- Fixed iron of a solenoid gas valve, and also its adjuster: moving it sets magnetic gap and spring preload.
- Datum: its working face in mid setting, z up, mm. The plunger's face, 9.2 across, lies at z −0.8 when shut.
- Sleeve: 10 bore, 11.6 outside, rim at z 9.75, gas inside. The pole must close it with an O-ring; proof 45 bar, so 353 N upward.
- Coil bobbin: 11.8 bore, up to z 29.6.
- Valve block above: guide bore 11.8 from z 30.35 to 33.75, then a No. 12-28 thread to its top at z 39.95.
- Travel wanted: 0.3 in and 0.4 out, with hard stops. Turned by a key from above and locked by a nut 2.5 high.
- Closing spring: 4 outside, 11.2 long when fitted, lower end at z −7.2.
- 3,000 a year; silicon tetrachloride at the lower end.

One turned piece in 430 stainless carries flux, seals the sleeve and holds the thread, so there is no joint inside the coil.

The lower 10 mm is 9.95 mm across and slides in the sleeve. Its groove, 7.7 mm across, leaves 1.15 mm for a 1.5 mm cord, a squeeze of 23%. Above it the pole widens to 11.6 mm, which gives the flux more iron.

The steps are also the stops. The shoulder at z 10.05 meets the sleeve's rim after 0.3 mm. The upper end of the wide part, at z 33.35, meets the block after 0.4 mm. With a pitch of 0.907 mm that is under half a turn each way. Fully in, the pole still stands 0.5 mm from the shut plunger.

The spring's pocket is 4 mm deep, which gives its fitted length of 11.2 mm, and a countersink leads the spring in. The stem stands 6 mm above the block for the nut and has a 2.5 mm hexagon socket.

The part in CadQuery (millimetres):

```python
"""Pole."""

import math
import cadquery as cq

UNF_12 = (5.49, 0.907, 4.6)
POINT = 140  # drill point
SQUEEZED = 1.15
BLOCK_H = 76
BLOCK_GAP = 0.2
NOZZLE_H = 3.6
TIP_BITE = 0.05
HOLDER_HEAD = 3
SHIM_T = 0.3
LEAF_T = 0.3
SPACER_L = 8
PLUNGER_L = 20
AIR_GAP = 0.8
POCKET_D = 4.2
POCKET_LEAD = 0.5
POLE_POCKET = 4
FLANGE_H = 19.8
SLEEVE_D = 11.6
SLEEVE_BORE = 10
SLEEVE_H = 46
WASHER_T = 6
BOBBIN_L = 40
WAVE_H = 0.8
POLE_D = 9.95
POLE_GUIDE_L = 3.4
POLE_GROOVE_Z = 3
POLE_GROOVE_W = 2.15
POLE_IN, POLE_OUT = 0.3, 0.4  # the adjuster's travel, to the sleeve's rim and to the block
SOCKET_AF, SOCKET_DEEP = 2.5, 2.5
STEM_PROUD = 6
TIP_SEAT_Z = NOZZLE_H - TIP_BITE
LEAF_Z = TIP_SEAT_Z + HOLDER_HEAD + SHIM_T
PLUNGER_Z = LEAF_Z + SPACER_L + 2 * LEAF_T
POLE_Z = PLUNGER_Z + PLUNGER_L + AIR_GAP
BOBBIN_Z = FLANGE_H + WASHER_T
ROOF_Z = BOBBIN_Z + BOBBIN_L + WAVE_H
BLOCK_TOP = BLOCK_GAP + BLOCK_H
POLE_SHOULDER = SLEEVE_H + POLE_IN - POLE_Z
POLE_BODY = ROOF_Z + POLE_GUIDE_L - POLE_OUT - POLE_Z
POLE_L = BLOCK_TOP + STEM_PROUD - POLE_Z


def half_section(points):
    """The face that a turned piece is revolved from: (radius, z) corners."""
    return cq.Workplane("XZ").polyline(points).close()


def cone_of(d):
    return d / 2 / math.tan(math.radians(POINT / 2))


def drilled(*steps):
    """A stepped hole down from z = 0: (diameter, depth) pairs; the last ends in the drill's point."""
    points, top = [(0, 0)], 0
    for d, depth in steps:
        points += [(d / 2, -top), (d / 2, -depth)]
        top = depth
    return half_section(points + [(0, -top - cone_of(steps[-1][0]))]).revolve(360, (0, 0, 0), (0, 1, 0))


def make_tube(outside, bore, length):
    return cq.Workplane("XY").circle(outside / 2).circle(bore / 2).extrude(length)


def stud(thread, start, end, relief):
    """Corners of a male thread, from its shoulder at start to its end: relief, crest, chamfer."""
    way, crest, root = math.copysign(1, end - start), thread[0] / 2, round(thread[0] / 2 - 0.7 * thread[1], 2)
    return [(root, start), (root, start + way * relief), (crest, start + way * (relief + crest - root)), (crest, end - way * (crest - root)), (root, end)]


def key_socket(af, deep):
    """A broached hexagon down from z = 0, in a hole 1 deeper."""
    flat = af / 2 + 0.02
    corner = flat / math.cos(math.radians(30))
    hexagon = (
        cq.Workplane("XY")
        .polyline([(corner, 0), (corner / 2, flat), (-corner / 2, flat), (-corner, 0), (-corner / 2, -flat), (corner / 2, -flat)])
        .close()
        .extrude(-deep)
    )
    return drilled((af, deep + 1)).union(hexagon)


POLE_END = [(POLE_D / 2 - 0.3, 0), (POLE_D / 2, 0.3), (POLE_D / 2, POLE_SHOULDER), (SLEEVE_D / 2, POLE_SHOULDER)]
POLE_STEM = [(SLEEVE_D / 2, POLE_BODY - 0.5), (SLEEVE_D / 2 - 0.5, POLE_BODY), *stud(UNF_12, POLE_BODY, POLE_L, 1.5)]
POLE_GROOVE_D = SLEEVE_BORE - 2 * SQUEEZED

result = (
    half_section([(0, 0), *POLE_END, *POLE_STEM, (0, POLE_L)])
    .revolve(360, (0, 0, 0), (0, 1, 0))
    .cut(make_tube(SLEEVE_BORE, POLE_GROOVE_D, POLE_GROOVE_W).translate((0, 0, POLE_GROOVE_Z)))  # O-ring 7.5 x 1.5
    .faces("<Z")
    .workplane(origin=(0, 0, 0))
    .cskHole(POCKET_D, POCKET_D + 2 * POCKET_LEAD, 90, POLE_POCKET)
    .cut(key_socket(SOCKET_AF, SOCKET_DEEP).translate((0, 0, POLE_L)))
)
```
